- The cam sits on a piston stem in a robot tool changer and drives twelve 14 mm balls outwards to clamp the tool.
- Datum: the master half's face, upwards to the tool.
- Balls: centres 14 mm up, in radial holes of a ring with an 86 mm bore. Centre radius 45.5 mm or less when released, 49.3 mm when locked.
- They press on a tool race sloped 50° to the axis.
- Stem: 30 mm diameter, its shoulder 9.5 mm below the datum when released; a 20 mm spigot 2 mm high; M12 thread in the centre.
- Piston: 4.3 kN, 21 mm stroke. The balls should touch the race at about 16 mm; the rest is for their spring under load and for wear.
- Clamp with at least 28 kN at a greased friction of 0.05.
- Without air, the load must not drive the cam back to release.
- Room: the tool's pilot may reach down to 35 mm above the datum.
- 500 a year.

One cone cannot do both jobs: at 5°, moving the balls 3.9 mm would take 45 mm of stroke. The flank therefore has five cones. Entry at 40°, then 15° and 22°, move the balls quickly. A 5° cone clamps: 4.3 / tan(5° + 2.9°) = 31 kN radially, which the race turns into about 32 kN.

Between them, a 2 mm reverse cone drops 0.3 mm. If air fails, the balls settle in that valley and would have to climb out to release. Its crest and the edge behind the entry cone are rounded to 3 mm, so that the balls cross no sharp edge there. The rounding takes 0.09 mm off the crest, and a 14 mm ball stops 0.05 mm above the valley's bottom, so the climb is about 0.17 mm, not 0.3 mm. It still holds, as the load presses the balls against the reverse slope.

The locking cone is 8.5 mm long, enough to stay under the balls to the end of the stroke. The largest diameter, 85.6 mm, clears the 86 mm bore. A 32 mm recess, 12.3 mm deep, sinks the M12 head, and the face ends 1.5 mm short of the tool's pilot.

Each ball presses with 2.6 kN, so the cam is 420 stainless, turned, hardened, and ground on all five cones in one clamping.

The model, in FreeCAD:

```python
"""Cam."""

import math
import FreeCAD as App
import Part
from FreeCAD import Vector


def rise(length, angle):
    """What a cone's radius gains along a length."""
    return length * math.tan(math.radians(angle))


CLEARANCE = {2.5: 2.9, 3: 3.4, 4: 4.5, 5: 5.5, 6: 6.6, 10: 11, 12: 13}
LEAD_IN = 0.5
ROOT_RADIUS = 0.5  # in the corners of hardened pieces
CAM_FACE, CAM_FACE_D, CAM_RECESS_D, CAM_RECESS = 12.5, 75, 32, 12.3
CAM_THICK, CAM_REGISTER_D, CAM_REGISTER = 22, 20, 2.5
ENTRY, PICK_UP, DRAW_IN, SAFETY, LOCK_CONE = 3, 3.5, 3.5, 2, 8.5  # the cones' lengths, from the face
ENTRY_ANGLE, PICK_UP_ANGLE, DRAW_IN_ANGLE, SAFETY_DROP, LOCK_ANGLE, CAM_BLEND = 40, 15, 22, 0.3, 5, 3
KNEE_R = CAM_FACE_D / 2 + rise(ENTRY, ENTRY_ANGLE)
DRAW_IN_R = KNEE_R + rise(PICK_UP, PICK_UP_ANGLE)
CREST_R = DRAW_IN_R + rise(DRAW_IN, DRAW_IN_ANGLE)
WAIST_R = CREST_R - SAFETY_DROP
CAM_R = WAIST_R + rise(LOCK_CONE, LOCK_ANGLE)
KNEE_Z = CAM_FACE - ENTRY
WAIST_Z = KNEE_Z - PICK_UP - DRAW_IN - SAFETY
CAM_BACK = CAM_FACE - CAM_THICK


def round_corners(piece, radius, *corners):
    """Rounds the corners of a turned piece at these (radius, z)."""
    circles = [e for e in piece.Edges if isinstance(e.Curve, Part.Circle)]
    return piece.makeFillet(radius, [e for e in circles if any(
        math.dist((e.Curve.Radius, e.Curve.Center.z), corner) < 0.001 for corner in corners)])


def half_section(points):
    """The face to revolve, from (radius, z) corners."""
    corners = [Vector(r, 0, z) for r, z in points]
    return Part.Face(Part.makePolygon(corners + corners[:1]))


CAM_FLANK = [(CAM_FACE_D / 2, CAM_FACE), (KNEE_R, KNEE_Z), (DRAW_IN_R, KNEE_Z - PICK_UP), (CREST_R, WAIST_Z + SAFETY), (WAIST_R, WAIST_Z),
             (CAM_R, WAIST_Z - LOCK_CONE)]  # entry, pick-up, draw-in, reverse and locking cones
CAM_CRESTS = CAM_FLANK[1], CAM_FLANK[3]
CAM_SECTION = [
    (CAM_RECESS_D / 2 + LEAD_IN, CAM_FACE), *CAM_FLANK, (CAM_R, CAM_BACK + LEAD_IN), (CAM_R - LEAD_IN, CAM_BACK),
    (CAM_REGISTER_D / 2 + LEAD_IN, CAM_BACK), (CAM_REGISTER_D / 2, CAM_BACK + LEAD_IN), (CAM_REGISTER_D / 2, CAM_BACK + CAM_REGISTER),
    (CLEARANCE[12] / 2, CAM_BACK + CAM_REGISTER), (CLEARANCE[12] / 2, CAM_FACE - CAM_RECESS), (CAM_RECESS_D / 2, CAM_FACE - CAM_RECESS),
    (CAM_RECESS_D / 2, CAM_FACE - LEAD_IN)]

cam = half_section(CAM_SECTION).revolve(Vector(0, 0, 0), Vector(0, 0, 1), 360)
cam = round_corners(cam, ROOT_RADIUS, (CAM_RECESS_D / 2, CAM_FACE - CAM_RECESS), (CAM_REGISTER_D / 2, CAM_BACK + CAM_REGISTER))
cam = round_corners(cam, CAM_BLEND, *CAM_CRESTS)

result = cam
Part.show(result)
```
